Fumes leave the cutting chamber of a laser cutter through a duct of 42 mm bore, and a screen before its mouth must keep sparks and scrap out while 70 m³/h pass. The duct opens in an upright steel plate, its centre 26 mm above the chamber floor; the scrap drawer's 50 mm high back stands 16 mm in front of that plate and so hides the mouth; the table's underside is 95 mm above the floor, and 250 mm of width is free. The plate has two M4 threads for the screen, 74 mm above the floor and 100 mm to each side of the duct's middle. Hot metal strikes the screen daily, and 300 are made a year.

The drawer covers the duct's mouth, so the screen has to collect air above the drawer and lead it down. I make it a shallow box, 220 x 90 x 14 mm, open toward the plate. Its face stays 2 mm behind the drawer, and the 12.5 mm of room inside carries the air down to the duct.

The face has 124 holes of 5 mm in staggered rows. The top four rows, 62 holes, look out over the drawer's back. They give 12 cm² (62 x 0.196), so the air enters at about 16 m/s; the lower rows add what comes through the 2 mm gap. None of the top rows faces the duct, so a spark that flies level through one hits the plate behind. But sparks fall from the cut above: the lowest of these rows lies only 9.5 mm above the duct's mouth and 14 mm before it, so with nothing between them a spark that comes down at 35° or steeper would fly into the duct. A 1.5 mm strip, 120 mm long and 12.5 mm deep, is therefore welded inside as a roof over the duct, 52 mm above the floor. It is welded from below, as the holes begin 0.5 mm above it. The next row down, of 16, is left out: its holes would reach 0.5 mm above the drawer's back, and let slanting sparks in under the roof. The air passes the strip's ends through 12 cm² (2 x 48.5 x 12.5 mm), as much as the top rows give.

It is folded from 1.5 mm stainless 304, which needs no paint that spatter could burn. Its rims stand on the plate. Two 4.5 mm holes near the upper corners take M4 x 20 screws. Behind each hole a bought spacer sleeve, 12.5 mm long and not in this model, is welded to the face; without it the screw would bend the sheet in.

The model, in build123d:

```python
"""Spark screen. The duct's middle is at x = 0, the plate's face at y = 472 and the chamber floor at z = 76."""

from build123d import *

RIGHT, LEFT, BACK, FRONT, UP, DOWN = (Vector(v) for v in ((1, 0, 0), (-1, 0, 0), (0, 1, 0), (0, -1, 0), (0, 0, 1), (0, 0, -1)))
CUT = Mode.SUBTRACT


def both(half, mid=0):
    return (mid - half, mid + half)


def row(count, pitch, mid=0):
    return [mid + (k - (count - 1) / 2) * pitch for k in range(count)]


def grid(xs, ys, zs):
    """All points with these coordinates; each is one number or several."""
    xs, ys, zs = (v if isinstance(v, (list, tuple)) else [v] for v in (xs, ys, zs))
    return [Vector(x, y, z) for x in xs for y in ys for z in zs]


CLEARANCE = {3: 3.4, 4: 4.5, 4.2: 4.5, 5: 5.5, 6: 6.6, 8: 9}
SKIN = 1.5
CORNER_GAP = 0.2
VENT_D = 5
BEARER_Y, BEARER_T = (112, 478), 12
FLOOR_BACK = BEARER_Y[1] - BEARER_T / 2
SCREEN_HALF, SCREEN_DEEP, SCREEN_Z, SCREEN_COUNT, SCREEN_PITCH = 110, 14, (79, 169), (16, 9), (12, 8.5)
SCREEN_Y = FLOOR_BACK - SCREEN_DEEP
DRAWER_TOP = 126
ROOF_HALF, ROOF_Z = 60, (128, 128 + SKIN)  # between two rows of holes
SCREEN_SCREWS = grid(both(SCREEN_HALF - 10), SCREEN_Y, 150)  # M4 x 20


def rods(points, way, d, span, mode=Mode.ADD):
    """A cylinder at each point, over span (a length, or from and to) along way."""
    start, end = span if isinstance(span, tuple) else (0, span)
    add([Solid.make_cylinder(d / 2, end - start, Plane(Vector(p) + way * start, z_dir=way)) for p in points], mode=mode)


def holes(points, way, d, span):
    rods(points, way, d, span, CUT)


def outline(plane, corners):
    """A sketch through corners (u, v), or (u, v, radius) where it is rounded."""
    with BuildSketch() as sketch:
        Polygon(*[c[:2] for c in corners], align=None)
        for u, v, r in (c for c in corners if len(c) == 3):
            fillet(sketch.vertices().sort_by_distance((u, v, 0))[0], r)
    return plane * sketch.face()


def prism(plane, corners, span, mode=Mode.ADD):
    """An outline extruded over span along the plane's normal."""
    extrude(outline(plane.offset(span[0]), corners), amount=span[1] - span[0], dir=plane.z_dir, mode=mode)


def bent(plane, line, t, span):
    """Sheet t thick on the left of line, over span; a corner's third number is its inside radius, if that isn't t."""
    points = [Vector(c[:2]) for c in line]
    ways = [(b - a).normalized() for a, b in zip(points, points[1:])]
    near, far = [], []
    for corner, p, a, b in zip(line, points, ways[:1] + ways, ways + ways[-1:]):
        q = p + UP.cross(a + b) * (t / (1 + a.dot(b)))
        r, turn = corner[2] if len(corner) == 3 else t, a.cross(b).Z
        near.append((p.X, p.Y, r + t * (turn > 0)) if abs(turn) > 1e-6 else (p.X, p.Y))
        far.append((q.X, q.Y, r + t * (turn < 0)) if abs(turn) > 1e-6 else (q.X, q.Y))
    prism(plane, near + far[::-1], span)


def pan(xs, ys, zs, face, t, without=()):
    """A folded pan that fills the box: its face looks that way, and it has a rim on each side but those left out."""
    low, high = Vector(xs[0], ys[0], zs[0]), Vector(xs[1], ys[1], zs[1])
    rims = [w for w in (RIGHT, LEFT, BACK, FRONT, UP, DOWN) if not w.dot(face) and w not in without]
    for rim in rims:
        along = face.cross(rim)
        plane = Plane((low + high) / 2, x_dir=face, z_dir=along)
        deep, wide, long = (abs((high - low).dot(w)) / 2 for w in (face, rim, along))
        first, last = -along in rims, along in rims
        bent(plane, [(deep, 2 * t * (-rim in rims) - wide), (deep, wide), (-deep, wide)], t, (2 * t * first - long, long - 2 * t * last))
        bent(plane, [(deep - 2 * t, wide), (-deep, wide)], t, ((t + CORNER_GAP) * first - long, long - (t + CORNER_GAP) * last))


def staggered(count, pitch, x, y, z):
    """A field of holes in an upright face; every second row is one shorter."""
    return [p for k, level in enumerate(row(count[1], pitch[1], z)) for p in grid(row(count[0] - k % 2, pitch[0], x), y, level)]


with BuildPart() as screen:
    pan(both(SCREEN_HALF), (SCREEN_Y, SCREEN_Y + SCREEN_DEEP), SCREEN_Z, FRONT, SKIN)
    vents = staggered(SCREEN_COUNT, SCREEN_PITCH, 0, SCREEN_Y, sum(SCREEN_Z) / 2)
    holes([p for p in vents if abs(p.Z - DRAWER_TOP) > VENT_D / 2], BACK, VENT_D, SKIN)  # a row at the drawer's rim would let sparks in under the roof
    prism(Plane.XY, [(-ROOF_HALF, SCREEN_Y + SKIN), (ROOF_HALF, SCREEN_Y + SKIN), (ROOF_HALF, FLOOR_BACK), (-ROOF_HALF, FLOOR_BACK)], ROOF_Z)  # keeps falling sparks out of the duct
    holes(SCREEN_SCREWS, BACK, CLEARANCE[4], SCREEN_DEEP)

result = screen.part
```
